- Holds the supply lead of a pool cleaner to the inside of its front wall, so that no pull reaches the plug behind it. It also closes the slot by which the lead enters, since the room inside is under suction.
- Datum: midway between two screw bosses, on the wall's inner face.
- Bosses: 11 mm to each side, for 3.5 mm screws.
- Slot: 21 mm wide, from 13.5 to 35.5 mm above the datum. The lead comes in there and leaves downward along the wall.
- Lead: 8 mm across, rubber jacket.
- Pull: 25 N, when the robot is drawn through the water by its cable.
- A filter canister slides past 17 mm from the wall.
- Always wet, with grit.
- 20,000 a year.

Two jobs lie 25 mm apart, so one moulding does both: a saddle over the lead and a hood over the slot. Acetal stays tough in water and moulds in a plain two-part tool, because saddle, teeth and hood all open toward the wall.

The saddle is 8.6 mm wide inside, an easy fit for the lead. Three teeth reach down to 6.4 mm above the wall and press 1.6 mm into the 8 mm jacket. Whether that grip holds 25 N needs a pull test.

The hood is 22 mm wide inside, half a millimetre past the slot on each side, and 9 mm deep so that the lead can turn down. Its outside stands 11 mm off the wall, 6 mm short of the canister. A 3 mm foot takes both screws.

CAD program (FreeCAD, mm):

```python
"""Cable clamp. A toothed saddle that grips the lead, and a hood over the lead's slot; it stands on the wall at z = 0, and +y points down."""

import FreeCAD as App
import Part
from FreeCAD import Vector
import math

DRAFT = 0.7  # degrees, on saddle and hood; foot and teeth go without
ROOT_R = 0.8  # where the saddle meets the foot, and under the roofs of saddle and hood
CABLE_SLOT = (21, 13.5, 35.5)  # in the front wall, for the lead's plug to pass: width, and its ends above the clamp's screws
CLAMP_SPAN = 11
CLAMP_L = 9  # below its screws
CLAMP_TEETH = (-6, 0, 6)
CLAMP_H = 6.4  # under its teeth, which bite into the lead's jacket
CABLE_D = 8
BIG = (3.5, 2.7, 3.9, 8)


def slope(degrees=DRAFT):
    return math.tan(math.radians(degrees))


def outline(x0, x1, y0, y1, z, radius=0):
    """A closed rectangular wire at height z, with sharp or rounded corners."""
    if not radius:
        return Part.makePolygon([Vector(x0, y0, z), Vector(x1, y0, z), Vector(x1, y1, z), Vector(x0, y1, z), Vector(x0, y0, z)])
    r = radius
    k = r * (1 - math.sqrt(0.5))
    edges = [
        Part.Arc(Vector(x0, y0 + r, z), Vector(x0 + k, y0 + k, z), Vector(x0 + r, y0, z)),
        Part.LineSegment(Vector(x0 + r, y0, z), Vector(x1 - r, y0, z)),
        Part.Arc(Vector(x1 - r, y0, z), Vector(x1 - k, y0 + k, z), Vector(x1, y0 + r, z)),
        Part.LineSegment(Vector(x1, y0 + r, z), Vector(x1, y1 - r, z)),
        Part.Arc(Vector(x1, y1 - r, z), Vector(x1 - k, y1 - k, z), Vector(x1 - r, y1, z)),
        Part.LineSegment(Vector(x1 - r, y1, z), Vector(x0 + r, y1, z)),
        Part.Arc(Vector(x0 + r, y1, z), Vector(x0 + k, y1 - k, z), Vector(x0, y1 - r, z)),
        Part.LineSegment(Vector(x0, y1 - r, z), Vector(x0, y0 + r, z)),
    ]
    return Part.Wire([e.toShape() for e in edges])


def prism(x0, x1, y0, y1, height, radius=0, draft=0):
    """The outline drawn from z = 0 up to height, leaning inward by draft."""
    foot = outline(x0, x1, y0, y1, 0, radius)
    if not draft:
        return Part.Face(foot).extrude(Vector(0, 0, height))
    d = height * slope(draft)
    top = outline(x0 + d, x1 - d, y0 + d, y1 - d, height, radius - d if radius else 0)
    return Part.makeLoft([foot, top], True, True)


def round_end(body, end, radius):
    """The body with the rim of its lowest (0) or highest (-1) face rounded."""
    return body.makeFillet(radius, sorted(body.Faces, key=lambda f: f.CenterOfMass.z)[end].Edges)


def clamp_hood(wall=0):
    width, low, high = CABLE_SLOT
    by = 0.5 + wall
    return prism(-width / 2 - by, width / 2 + by, -high - by, -low + by, CABLE_D + 1 + wall, 2 + by, DRAFT)


def clamp_saddle(wall=0):
    """The way for the lead, or so much wall round it; the wall's end is open."""
    half = CABLE_D / 2 + 0.3 + wall
    return prism(-half, half, -CABLE_SLOT[1] - 1, CLAMP_L + (0 if wall else 1), CABLE_D + 0.1 + wall, 0, DRAFT)


foot = prism(-CLAMP_SPAN - 4.5, CLAMP_SPAN + 4.5, -5.5, 5.5, 3, 2)
clamp = foot.multiFuse([clamp_saddle(2.5), clamp_hood(2)]).removeSplitter()
for room in (clamp_saddle(), clamp_hood()):
    clamp = clamp.cut(round_end(room, -1, ROOT_R))
clamp = clamp.removeSplitter()

# where the saddle's sides meet the top and the ends of the foot
side = CABLE_D / 2 + 0.3 + 2.5
roots = [
    e for e in clamp.Edges
    if abs(abs(e.CenterOfMass.x) - side) < 0.1 and abs(e.CenterOfMass.y) < 5.6 and 1 < e.CenterOfMass.z < 3.1
]
clamp = clamp.makeFillet(ROOT_R, roots)

teeth = []
for y in CLAMP_TEETH:
    points = [(y - 1.4, CABLE_D + 0.5), (y - 0.3, CLAMP_H), (y + 0.3, CLAMP_H), (y + 1.4, CABLE_D + 0.5)]
    profile = Part.makePolygon([Vector(-5, py, pz) for py, pz in points + points[:1]])
    teeth.append(Part.Face(profile).extrude(Vector(10, 0, 0)))
clamp = clamp.multiFuse(teeth).removeSplitter()

for x in (-CLAMP_SPAN, CLAMP_SPAN):
    clamp = clamp.cut(Part.makeCylinder(BIG[2] / 2, 5, Vector(x, 0, -1)))

result = clamp
Part.show(result)
```
